In a 10 A, 250 V mains plug, this pin joins an outlet's contact to a stranded copper core.

Requirements, measured along the pin's axis from the front of the plastic floor that carries it:
- In front: a standard blade, 2 x 4 mm, standing out 12 mm, able to find its way between sprung leaves.
- In the floor: a 1.94 x 3.94 mm slot for the first 2 mm, then a 4.54 mm round bore to the back at 4 mm.
- Behind: a 1.0 mm² core arrives on the axis with 4.4 mm bared. The joint is permanent and made before the pin is fitted.
- Plastic walls stand 2.5 mm from the axis behind the floor; bare metal must end before 13 mm.
- The pin is driven forward into the floor by a tool bearing on its back.
- Mating pushes and pulls of up to 17 N; pins may reach 70 °C.
- Two per plug: 1,000,000 a year.

At a million a year, a solid pin with a thick middle suits cold heading: brass C260 wire, then nickel plate.

The blade carries 10 A through 8 mm², or 1.25 A/mm². Its last 2 mm is a cone down to 1.2 mm, which opens the leaves gradually.

A round shank, 4.6 mm across and 2 mm long, is 0.06 mm tight in the bore. A 0.4 mm lead starts it straight. Its front lands on the step in the floor and so sets the 12 mm; its flat back takes the pressing tool.

The core enters a 2.5 mm tube with a 1.5 mm bore, 4.4 mm deep, which takes 4 mm of the bare wire. A bell mouth gathers the strands. The tube is then closed to a hexagon 2.15 mm across flats, leaving 0.87 mm² for 1.0 mm² of strands, a 13% squeeze. It ends 9.2 mm behind the floor's front.

The model, in FreeCAD:

```python
"""Power pin, along the z axis: the front of the plastic floor is at z = 17 (RECESS_L), and the blade points to -z."""

import math

import FreeCAD as App
import Part
from FreeCAD import Vector

RECESS_L = 17
BLADE_T = 2
BLADE_W = 4
POWER_PIN_L = 12
WIRE_D = 1.05
BORE_Z = 19
SEAT_Z = 21
TIP_D, TIP_L, BLADE_R = 1.2, 2, 0.2
NECK_D, SHANK_D, SHANK_LEAD = 4.4, 4.6, 0.4  # the shank is 4.6 over its knurl, which isn't drawn
TUBE_D, TUBE_BORE, TUBE_L, BELL_D, BELL_L, PIN_END = 2.5, 1.5, 4.4, 2, 0.4, 26.2
HEX_AF, HEX_Z, HEX_L = 2.15, 22.6, 2.8  # the crimp closes the tube's 3.14 mm2 of brass on 0.87 mm2 of copper


def at(z):
    return Vector(0, 0, z)


def pin_profile(length):
    """A pin as headed, as (radius, z): point, blade, a shank that seats in the floor's bore, and a crimp tube with a bell mouth."""
    tip, floor = RECESS_L - length, PIN_END - TUBE_L
    diameters = [(0, tip), (TIP_D, tip), (NECK_D, tip + TIP_L), (NECK_D, BORE_Z), (SHANK_D, BORE_Z + SHANK_LEAD),
                 (SHANK_D, SEAT_Z), (TUBE_D, SEAT_Z), (TUBE_D, PIN_END), (BELL_D, PIN_END),
                 (TUBE_BORE, PIN_END - BELL_L), (TUBE_BORE, floor), (0, floor)]
    return [(d / 2, z) for d, z in diameters]


def headed(profile):
    points = [Vector(r, 0, z) for r, z in profile]
    pin = Part.Face(Part.makePolygon(points + points[:1])).revolve(at(0), Vector(0, 0, 1), 360)
    # IEC 60320 blade, 2 x 4
    blade = Part.makeBox(BLADE_T, BLADE_W, BORE_Z, Vector(-BLADE_T / 2, -BLADE_W / 2, 0))
    blade = blade.makeFillet(BLADE_R, [e for e in blade.Edges if e.BoundBox.ZLength > BORE_Z / 2])
    return pin.cut(Part.makeCylinder(SHANK_D, BORE_Z).cut(blade))


def make_pin(length):
    """A pin as crimped: a hexagon die has closed its tube on the conductor."""
    hex_r = HEX_AF / math.cos(math.pi / 6) / 2
    corners = [Vector(hex_r * math.cos(i * math.pi / 3), hex_r * math.sin(i * math.pi / 3), HEX_Z) for i in range(6)]
    crimp = Part.Face(Part.makePolygon(corners + corners[:1])).extrude(at(HEX_L))
    crimp = crimp.cut(Part.makeCylinder(WIRE_D / 2, HEX_L, at(HEX_Z)))
    return (
        headed(pin_profile(length))
        .cut(Part.makeCylinder(TUBE_D, HEX_L, at(HEX_Z)))
        .fuse(crimp)
        .removeSplitter()
    )


result = make_pin(POWER_PIN_L)
Part.show(result)
```
